Design the plate that closes the cable outlet on the back of a small servo motor. It clamps a rubber seal and keeps the cable's crimped grip on its ledge. Datum: centre of the plate's underside, x across, y up the slope.

- The seat below is 14.6 long; its width falls from 32.7 at the low end to 30.4 at the high end.
- Four M2.5 threads, 8 mm screws, on 25.2 x 7; thread depth 6.
- The seal's pad has round ends centred at x ±6.4, is 10 wide and 1 thick, and needs about a fifth of squeeze.
- On the pad, at x -6.4, stands a rubber sleeve, 6.8 outside and 5.3 inside, round a 5.5 cable. It must be squeezed too.
- The grip's flange lies level with the seat, under the pad.
- The seat's opening under the pad is 8.2 wide, with round ends about the pad's centres. The flange fills its end at x -6.4; the rest is open.
- Oil mist and splashes, IP65. The plate is visible.
- 20,000 a year.

The plate has to press evenly on rubber between four small screws, so it should be stiff, and it has many holes. A380 die casting gives it to size with all holes cored, and powder coating covers it.

It is 14 mm long and tapers from 32.6 to 30.6 mm, following the seat to about 0.1 mm a side. At 3 mm thick, an 8 mm screw enters its thread by 5 mm.

The pocket underneath is 10.3 mm wide and 0.8 mm deep. When the plate meets the seat, the 1 mm pad is squeezed by 0.2 mm, a fifth, and metal contact limits the squeeze. The pocket alone is too small for the pad's rubber; what it can't hold swells into the seat's opening. The pad also holds the grip's flange down.

The sleeve's hole widens from 6.65 to 6.75 mm upward, which is the core's draft. Round the cable it leaves the 0.75 mm rubber wall about 0.6 mm. A shallow recess surrounds the hole on top. The sides have 4° of draft and the upper edges are rounded to 0.4 mm.

CAD program (OpenSCAD, mm):

```openscad
/* Outlet plate. Origin: the middle of its underside. */

$fn = 96;

CORE_DRAFT = 2;
LEAD_IN = 0.4;
CLEAR_D = 2.9;  // M2.5 clearance
PLATE_L = 14;
PLATE_T = 3;
PLATE_FRONT_W = 32.6;
PLATE_BACK_W = 30.6;
PLATE_DRAFT = 4;
PLATE_R = 1;
PLATE_SCREW_PITCH = [25.2, 7];
LEAD_OFF = 6.4;
SEAL_POCKET_W = 10.3;
SEAL_POCKET_H = 0.8;
SLEEVE_D = 6.8;
SLEEVE_RECESS_D = 7.8;
SLEEVE_RECESS_H = 0.8;

eps = 0.01;
arc_steps = 16;

front = PLATE_FRONT_W / 2;
back = PLATE_BACK_W / 2;
half = PLATE_L / 2;

// Half width of the plate at y, measured to the centre of a corner's rounding.
function corner_x(y) =
    let (slope = (front - back) / PLATE_L)
    (front + back) / 2 - y * slope - PLATE_R * sqrt(1 + slope * slope);

// One drafted corner, its top edge rounded by LEAD_IN.
module corner_post() {
    arc_x = PLATE_R - (PLATE_T - LEAD_IN) * tan(PLATE_DRAFT) - LEAD_IN / cos(PLATE_DRAFT);
    rotate_extrude()
        polygon(concat(
            [[0, 0], [PLATE_R, 0]],
            [for (i = [0 : arc_steps])
                let (a = PLATE_DRAFT + (90 - PLATE_DRAFT) * i / arc_steps)
                [arc_x + LEAD_IN * cos(a), PLATE_T - LEAD_IN + LEAD_IN * sin(a)]],
            [[0, PLATE_T]]
        ));
}

module body() {
    hull()
        for (side = [-1, 1], y = [-half + PLATE_R, half - PLATE_R])
            translate([side * corner_x(y), y, 0])
                corner_post();
}

// A recess going up from z = 0, narrowing with the plate's draft.
module drafted_recess(d, h) {
    translate([0, 0, -eps])
        cylinder(h = h + eps,
                 r1 = d / 2 + eps * tan(PLATE_DRAFT),
                 r2 = d / 2 - h * tan(PLATE_DRAFT));
}

// A hole through the plate, d wide at the top and narrowing downwards.
module core_hole(d) {
    translate([0, 0, -eps])
        cylinder(h = PLATE_T + 2 * eps,
                 r1 = d / 2 - (PLATE_T + eps) * tan(CORE_DRAFT),
                 r2 = d / 2 + eps * tan(CORE_DRAFT));
}

difference() {
    body();

    // Seal pocket
    hull()
        for (x = [-LEAD_OFF, LEAD_OFF])
            translate([x, 0, 0])
                drafted_recess(SEAL_POCKET_W, SEAL_POCKET_H);

    // Sleeve hole and its recess
    translate([-LEAD_OFF, 0, 0]) {
        core_hole(SLEEVE_D);
        translate([0, 0, PLATE_T])
            mirror([0, 0, 1])
                drafted_recess(SLEEVE_RECESS_D, SLEEVE_RECESS_H);
    }

    // Screw holes
    for (x = [-1, 1], y = [-1, 1])
        translate([x * PLATE_SCREW_PITCH[0] / 2, y * PLATE_SCREW_PITCH[1] / 2, 0])
            core_hole(CLEAR_D);
}
```
